This is the body of a 15 kg flame-cutting carriage; everything bolts to it. Datum: plate surface, under the deck's centre; x right, y rearward, z up, in mm.

- Drive, hung from above: M5 at (-50,-70), (38,-70), (-58.5,70), (31,70); 4 mm dowels at (-58.5,-30), (31,50); top face z 108.8.
- Arm post: 54 square foot at (-23,2), z 124; M5 on a 42 square; 20 pilot.
- Idler forks, 14 wide: M5 at (-76,-146), (49,-146); tops z 48.
- End panels: 162 wide, y ±119, feet on z 61; M4 at (±71,-128), (-71,128), (25,128).
- Transformer: M4, 55 × 44 about (94,-82), z 95.
- Speed board: M3, 42 × 86 about (102,62), z 101.
- Bottom cover: z 15; M4 at (-83,-90), (-83,20), (136,±90).
- Heat shield: x -88; M4 at y -90 and 20, z 68.
- Direction switch: M6, (108,101).
- Earth screw for the mains: M4, (66,52), z 101.
- Wire clips: M4 at (108,45), (70,-30), (87,-3), z 101.
- Rating plate: M3, 58 × 62 about (48,38), z 122.
- Pad screws on the deck: M5 at (±75,±95), z 124.5.

The torch overhangs the left wheels by 344, so weight on the right helps. Spatter, dust; 600 yearly.

So many seats at different heights suit one casting. At 600 a year a gravity die in A356 pays and a pressure die doesn't.

The body is a box open underneath, so the lower die forms the room and all its bosses in one pull. Most walls are about 5 mm, with 1.5 degrees of draft. The dies also meet in the two panel openings, where they lean 3.2 degrees to shut without scuffing.

Transformer and board need room on the right, so the body grows an extension there, out to x 143. Its outer wall is 10 mm thick, to set weight against the torch.

The underside is milled first, as the datum. The drive's bosses are then faced to one height, so four bolts pull it up without twisting it, and the dowel holes have 0.1 mm of play to let it on. Each idler fork sits in a milled slot 14.12 mm wide: its single bolt alone would let it turn, and the wheel would steer.

The model, in build123d:

```python
"""Housing."""

import math
from dataclasses import dataclass
from functools import cache
from build123d import *

UP = (0, 0, 1)
DOWN = (0, 0, -1)
RIGHT = (1, 0, 0)
SIDES = (-1, 1)
STANDING = (Align.CENTER, Align.CENTER, Align.MIN)
COARSE = {2.5: 0.45, 3: 0.5, 4: 0.7, 5: 0.8, 6: 1, 8: 1.25}  # ISO 261 pitches
POINT = 0.3  # length of a 118 degree drill's point, in diameters


@dataclass(frozen=True)
class Holes:
    """Like holes: their mouths, the way they run, their size and their full depth."""
    at: list
    way: tuple
    d: float
    depth: float
    kind: str = "drilled"  # or flat, reamed, bored, tapped
    lead: float = 0  # chamfer at the mouth
    fine: float = 0  # pitch of a fine thread
    runout: float = 2  # pitches that the drill goes deeper than the tap
    lead_angle: float = 90  # of the chamfer's cone

    @property
    def lead_depth(self):
        return self.lead / math.tan(math.radians(self.lead_angle / 2))

    @property
    def pitch(self):
        return self.fine or COARSE[self.d]

    @property
    def pilot(self):
        """Diameter and depth of the drilled hole."""
        if self.kind == "tapped":
            return round(self.d - self.pitch + 0.01, 1), self.depth + self.runout * self.pitch
        if self.kind in ("reamed", "bored"):
            return round(self.d - 0.2, 1) if self.d <= 13 else round(self.d) - 0.5, self.depth + 1
        return self.d, self.depth


DRAFT = 1.5
LEAN = math.tan(math.radians(DRAFT))
STOCK = 1  # on cast faces that are machined
RAIL_W = 25
GROOVE_IN = 8.5
RAIL_MIDDLE = RAIL_W / 2 - GROOVE_IN  # from the groove
GAUGE = 129
GUIDE_X = -76
WHEEL_X = (GUIDE_X, GUIDE_X + GAUGE - RAIL_MIDDLE)  # the plain wheels run along the middle of the right rail
HALF_W, NOSE_Y, DECK_Y = 90, 168, 116
RIM_Z, PARTING_Z, SILL_Z, DECK_Z = 15, 49, 61, 122
WING_X, WING_NOSE_Y, WING_TOP_Y, WING_Z = 143, 162, 113, 116  # the side extension
WING_WALL = 10  # with the motor and the transformer, it balances the torch at full reach
WALL, EDGE_R = 5, 2
SKIRT_Y, ROOM_Y, RIM_WALL, RAMP_Y, RAMP = 128.5, 122.6, 4.7, 100, 30  # the underside rises toward both ends
SHUT_OFF = 3.2  # degrees that the dies lean where they meet in the panel openings
RAMP_RISE = math.tan(math.radians(RAMP))
RECESS_X, LINTEL_Z, LINTEL_W = 83, 114, 8
PAD_W, PAD_H, PAD_X, PAD_Y, PAD_DRAFT = 20, 2.5, 75, 95, 8
POST_X, POST_Y, POST_PAD_W, POST_PAD_Z = -23, 2, 60, DECK_Z + 2
FOOT_R = 6
FOOT_PITCH = 42
POST_PILOT_D = 20
FOOT_SCREWS = [(i * FOOT_PITCH / 2, j * FOOT_PITCH / 2) for i in SIDES for j in SIDES]
PLATE_X = 48
PLATE_Y = 38
PLATE_W = 68
PLATE_L = 72
PLATE_SCREWS = [(i * (PLATE_W / 2 - 5), j * (PLATE_L / 2 - 5)) for i in SIDES for j in SIDES]
SWITCH_AT = (108, 101)  # forward, stop and reverse
SWITCH_POCKET, SWITCH_Z = (13, 14, 1), WING_Z - 3.5  # thins the roof for the switch's nut, and keeps its case from turning
CHEEK_X, CHEEK_Y, CHEEK_Z = 88.5, 113.5, SILL_Z - 3  # a wall beside each panel, where the room opens into the extension
SHIELD_SEAT_X, SHIELD_SCREWS = -88, [(-90, 68), (20, 68)]
COVER_SCREWS = [*[(7 - HALF_W, y) for y, _ in SHIELD_SCREWS], *[(WING_X - 7, j * 90) for j in SIDES]]  # the left bosses also take the shield's screws
BOARD_X = 102
BOARD_Y = 62
BOARD_W = 52
BOARD_L = 96
BOARD_SCREWS = [(i * (BOARD_W / 2 - 5), j * (BOARD_L / 2 - 5)) for i in SIDES for j in SIDES]
BOSS_Z = 101
EARTH_AT = (66, 52)
WIRE_CLIPS = [(108, 45), (70, -30), (87, -3)]  # their screws
TRANSFORMER_AT = (94, -82, 95)
CORE_W = 66
CORE_L = 55
CORE_LEG = 11
CORE_SCREWS = [(i * (CORE_W - CORE_LEG) / 2, j * (CORE_L - CORE_LEG) / 2) for i in SIDES for j in SIDES]
TRANSFORMER_BOSSES = [(TRANSFORMER_AT[0] + x, TRANSFORMER_AT[1] + y) for x, y in CORE_SCREWS]
FRONT_SCREWS, REAR_SCREWS = [(-71, -128), (71, -128)], [(-71, 128), (25, 128)]
CASE_Z = (16, 106)
GASKET_T, LID_T = 0.5, 2.28  # gasket paper, which doesn't settle under the gearcase bolts
LID_TOP = CASE_Z[1] + GASKET_T + LID_T
CASE_BOLTS = [(-50, -70), (38, -70), (-58.5, 70), (31, 70)]
DOWELS = [(-58.5, -30), (31, 50)]
DOWEL_D = 4
DOWEL_PLAY = 0.1  # in the housing; they are tight in the gearcase
IDLER_Y = -146
CASTOR_TOP = 48
CASTOR_L = 14
FORK_SLOT_PLAY = 0.12
FORK_SLOT_Y = [IDLER_Y + s * (CASTOR_L + FORK_SLOT_PLAY) / 2 for s in SIDES]  # a slot in the housing holds each fork straight
FORK_BOSS_Z = CASTOR_TOP - 3.5
BOLT_SEAT_Z, BOLT_BOSS_D, IDLER_BOSS_D = DECK_Z - 5.5, 15, 22
ROOM_BOSSES = [  # places, lower face and diameter
    (CASE_BOLTS + DOWELS, LID_TOP - STOCK, BOLT_BOSS_D), (COVER_SCREWS, RIM_Z - STOCK, 11), ([EARTH_AT, *WIRE_CLIPS], BOSS_Z, 10),
    ([(BOARD_X + x, BOARD_Y + y) for x, y in BOARD_SCREWS], BOSS_Z, 8), (TRANSFORMER_BOSSES, TRANSFORMER_AT[2], 9),
    ([(POST_X + x, POST_Y + y) for x, y in FOOT_SCREWS], DECK_Z - WALL - 4, 12)]
NOSE_BOSSES = [([(x, IDLER_Y) for x in WHEEL_X], FORK_BOSS_Z, IDLER_BOSS_D), (FRONT_SCREWS + REAR_SCREWS, PARTING_Z - 2, 9)]
HOUSING_TOP_HOLES = [
    Holes([(x, y, DECK_Z) for x, y in CASE_BOLTS], DOWN, 9.5, DECK_Z - BOLT_SEAT_Z, "flat"),
    Holes([(x, y, BOLT_SEAT_Z) for x, y in CASE_BOLTS], DOWN, 5.5, 9),
    Holes([(POST_X, POST_Y, POST_PAD_Z)], DOWN, POST_PILOT_D, 4, "flat"),
    Holes([(POST_X + x, POST_Y + y, POST_PAD_Z) for x, y in FOOT_SCREWS], DOWN, 5, 13, "tapped"),
    Holes([(i * PAD_X, j * PAD_Y, DECK_Z + PAD_H) for i in SIDES for j in SIDES], DOWN, 5, 10, "tapped"),
    Holes([(PLATE_X + x, PLATE_Y + y, DECK_Z) for x, y in PLATE_SCREWS], DOWN, 3, 7, "tapped"),
    Holes([(*SWITCH_AT, WING_Z)], DOWN, 6.2, WALL)]
SILL_TAPS = Holes([(x, y, SILL_Z) for x, y in FRONT_SCREWS + REAR_SCREWS], DOWN, 4, 10, "tapped")
HOUSING_UNDER_HOLES = [
    Holes([(x, y, LID_TOP - STOCK) for x, y in CASE_BOLTS + DOWELS], UP, BOLT_BOSS_D + 3, STOCK, "flat"),
    Holes([(x, y, RIM_Z) for x, y in COVER_SCREWS], UP, 4, 9, "tapped"),
    Holes([(x, IDLER_Y, CASTOR_TOP) for x in WHEEL_X], UP, 5.2, SILL_Z - CASTOR_TOP + 1)]
HOUSING_INNER_HOLES = [
    Holes([(x, y, LID_TOP) for x, y in DOWELS], UP, DOWEL_D + DOWEL_PLAY, 4.5, "reamed"),
    Holes([(BOARD_X + x, BOARD_Y + y, BOSS_Z) for x, y in BOARD_SCREWS], UP, 3, 7.5, "tapped"),
    Holes([(x, y, TRANSFORMER_AT[2]) for x, y in TRANSFORMER_BOSSES], UP, 4, 10, "tapped"),
    Holes([(x, y, BOSS_Z) for x, y in (EARTH_AT, *WIRE_CLIPS)], UP, 4, 9, "tapped")]
HOUSING_SIDE_HOLES = [
    Holes([(-HALF_W, y, z) for y, z in SHIELD_SCREWS], RIGHT, 10, HALF_W + SHIELD_SEAT_X, "flat"),
    Holes([(SHIELD_SEAT_X, y, z) for y, z in SHIELD_SCREWS], RIGHT, 4, 8, "tapped")]


def aim(at, z, x=None):
    """The place whose z axis, and x axis if given, point those ways."""
    return Plane(origin=at, x_dir=x, z_dir=z).location


def outline(points, plane=Plane.XY):
    with BuildSketch(plane) as sketch:
        with BuildLine():
            Polyline(*points, close=True)
        make_face()
    return sketch.sketch


def drill(*groups):
    """Cuts these holes in the part that is being built. Threads are plain, at the major diameter."""
    for holes in groups:
        r, (pilot_d, pilot_depth) = holes.d / 2, holes.pilot
        point = 0 if holes.kind in ("flat", "bored") else POINT * pilot_d
        corners = [(0, 0), (r + holes.lead, 0), (r, holes.lead_depth), (r, holes.depth), (pilot_d / 2, holes.depth), (pilot_d / 2, pilot_depth), (0, pilot_depth + point)]
        cutter = revolve(outline(list(dict.fromkeys(corners)), Plane.XZ), Axis.Z, mode=Mode.PRIVATE)
        with Locations(*[aim(at, holes.way) for at in holes.at]):
            add(cutter, mode=Mode.SUBTRACT)


def block(x, y, z, mode=Mode.ADD):
    """A box between two values along each axis."""
    with Locations((sum(x) / 2, sum(y) / 2, sum(z) / 2)):
        Box(abs(x[1] - x[0]), abs(y[1] - y[0]), abs(z[1] - z[0]), mode=mode)


def slab(side_view, x, base_z, radius=0, lean=LEAN):
    """A side view (y, z) drawn out between two x, which hold at base_z and lean in above it."""
    low, high = min(z for _, z in side_view), max(z for _, z in side_view)
    end_view = [(x[k] + way * (z - base_z) * lean, z) for k, way, z in ((0, 1, low), (1, -1, low), (1, -1, high), (0, 1, high))]
    with BuildPart() as solid:
        extrude(outline(side_view, Plane.YZ), 2 * NOSE_Y, both=True)
        extrude(outline(end_view, Plane.XZ), 2 * NOSE_Y, both=True, mode=Mode.INTERSECT)
        if radius:
            fillet([e for e in solid.edges() if e.center().Z > low + 0.1], radius)
    return solid.part


def both_ends(half):
    return half + [(-y, z) for y, z in reversed(half)]


def room_end(z):
    """(y, z) on the inner end wall, where the two dies also meet in the panel openings."""
    return ROOM_Y - (z - SILL_Z) * math.tan(math.radians(SHUT_OFF)), z


@cache
def housing_hollows():
    """The hollows that the lower die forms: the room with its bosses, and the pockets under the noses."""
    low, roof, wing_roof = RIM_Z - STOCK, DECK_Z - WALL, WING_Z - WALL
    lintel_y, walls = room_end(LINTEL_Z)[0] - LINTEL_W, (RIM_WALL - HALF_W, HALF_W - RIM_WALL)
    lintel = [room_end(low), room_end(LINTEL_Z), (lintel_y, LINTEL_Z)]
    wing_slope = (WING_Z - SILL_Z) / (WING_NOSE_Y - WING_TOP_Y)

    def under_slope(y):
        return WING_Z - (y - WING_TOP_Y) * wing_slope - WALL * math.hypot(1, wing_slope)

    with BuildPart() as room:
        add(slab(both_ends([*lintel, (lintel_y - WALL, roof)]), walls, RIM_Z, EDGE_R))
        add(slab(both_ends([room_end(low), room_end(under_slope(ROOM_Y - 2)), (WING_TOP_Y - 2, wing_roof)]), (0, WING_X - WING_WALL), RIM_Z, EDGE_R))
        with BuildSketch(Plane.XY.offset(wing_roof)):
            with Locations(SWITCH_AT):
                RectangleRounded(*SWITCH_POCKET)
        extrude(amount=SWITCH_Z - wing_roof, taper=DRAFT)
        for end in SIDES:
            cheek = [(CHEEK_Y, CHEEK_Z), (SKIRT_Y, CHEEK_Z), (SKIRT_Y, wing_roof), (CHEEK_Y - (wing_roof - CHEEK_Z) * LEAN, wing_roof)]
            add(slab([(end * y, z) for y, z in cheek], (0, CHEEK_X), CHEEK_Z, lean=-LEAN), mode=Mode.SUBTRACT)
            add(slab([(end * y, z) for y, z in [*lintel[:2], (lintel_y - WALL, LINTEL_Z), (lintel_y - WALL, low)]], walls, RIM_Z))  # square corners round a panel
            for x, nose, far, near in (((WALL + 1 - HALF_W, HALF_W - WALL - 1), NOSE_Y - WALL, SILL_Z - WALL, SILL_Z - WALL),
                                       ((HALF_W, WING_X - WALL), WING_NOSE_Y - WALL, under_slope(WING_NOSE_Y - WALL), under_slope(SKIRT_Y + 1))):
                pocket = [(SKIRT_Y, PARTING_Z), (nose, PARTING_Z), (nose - (far - PARTING_Z) * LEAN, far), (SKIRT_Y + (near - PARTING_Z) * LEAN, near)]
                add(slab([(end * y, z) for y, z in pocket], x, PARTING_Z, EDGE_R))
        for places, z, d in ROOM_BOSSES:
            with Locations(*[(x, y, z) for x, y in places]):
                Cone(d / 2, d / 2 + (DECK_Z - z) * LEAN, DECK_Z - z, align=STANDING, mode=Mode.SUBTRACT)
    return room.part


@cache
def housing_casting():
    nose_lean, ramp_top = (SILL_Z - PARTING_Z) * LEAN, RIM_Z + (SKIRT_Y - RAMP_Y) * RAMP_RISE
    skirt = [(RAMP_Y - STOCK / RAMP_RISE, RIM_Z - STOCK), (SKIRT_Y - (PARTING_Z - ramp_top) * LEAN, ramp_top), (SKIRT_Y, PARTING_Z)]
    with BuildPart() as casting:
        add(slab(both_ends([(NOSE_Y, PARTING_Z), (NOSE_Y - nose_lean, SILL_Z - 1), (DECK_Y, DECK_Z)]), (-HALF_W, HALF_W), PARTING_Z, EDGE_R))
        add(slab(both_ends([(WING_NOSE_Y, PARTING_Z), (WING_NOSE_Y - nose_lean, SILL_Z), (WING_TOP_Y, WING_Z)]), (0, WING_X), PARTING_Z, EDGE_R))
        add(slab(both_ends(skirt), (-HALF_W, WING_X), PARTING_Z, lean=-LEAN))
        add(housing_hollows(), mode=Mode.SUBTRACT)
        for end in SIDES:  # the recess for a panel
            recess = [room_end(SILL_Z), (NOSE_Y + 1, SILL_Z), (NOSE_Y + 1, DECK_Z), room_end(DECK_Z)]
            add(slab([(end * y, z) for y, z in recess], (-RECESS_X, RECESS_X), SILL_Z, lean=-LEAN), mode=Mode.SUBTRACT)
        for places, z, d in NOSE_BOSSES:
            with Locations(*[(x, y, z) for x, y in places]):
                Cone(d / 2, d / 2 + (SILL_Z - 2 - z) * LEAN, SILL_Z - 2 - z, align=STANDING)
        with BuildSketch(Plane.XY.offset(DECK_Z)):
            with GridLocations(2 * PAD_X, 2 * PAD_Y, 2, 2):
                RectangleRounded(PAD_W, PAD_W, EDGE_R)
        extrude(amount=PAD_H, taper=PAD_DRAFT)
        with BuildSketch(Plane.XY.offset(DECK_Z)):
            with Locations((POST_X, POST_Y)):
                RectangleRounded(POST_PAD_W, POST_PAD_W, FOOT_R)
        extrude(amount=POST_PAD_Z + STOCK - DECK_Z, taper=PAD_DRAFT)
    return casting.part


with BuildPart() as housing:
    add(housing_casting())
    split(bisect_by=Plane.XY.offset(RIM_Z))
    with Locations((POST_X, POST_Y, POST_PAD_Z)):
        Box(POST_PAD_W, POST_PAD_W, STOCK, align=STANDING, mode=Mode.SUBTRACT)
    for x in WHEEL_X:
        block((x - IDLER_BOSS_D, x + IDLER_BOSS_D), FORK_SLOT_Y, (FORK_BOSS_Z, CASTOR_TOP), Mode.SUBTRACT)
    drill(*HOUSING_TOP_HOLES, SILL_TAPS, *HOUSING_UNDER_HOLES, *HOUSING_INNER_HOLES, *HOUSING_SIDE_HOLES)

result = housing.part
```
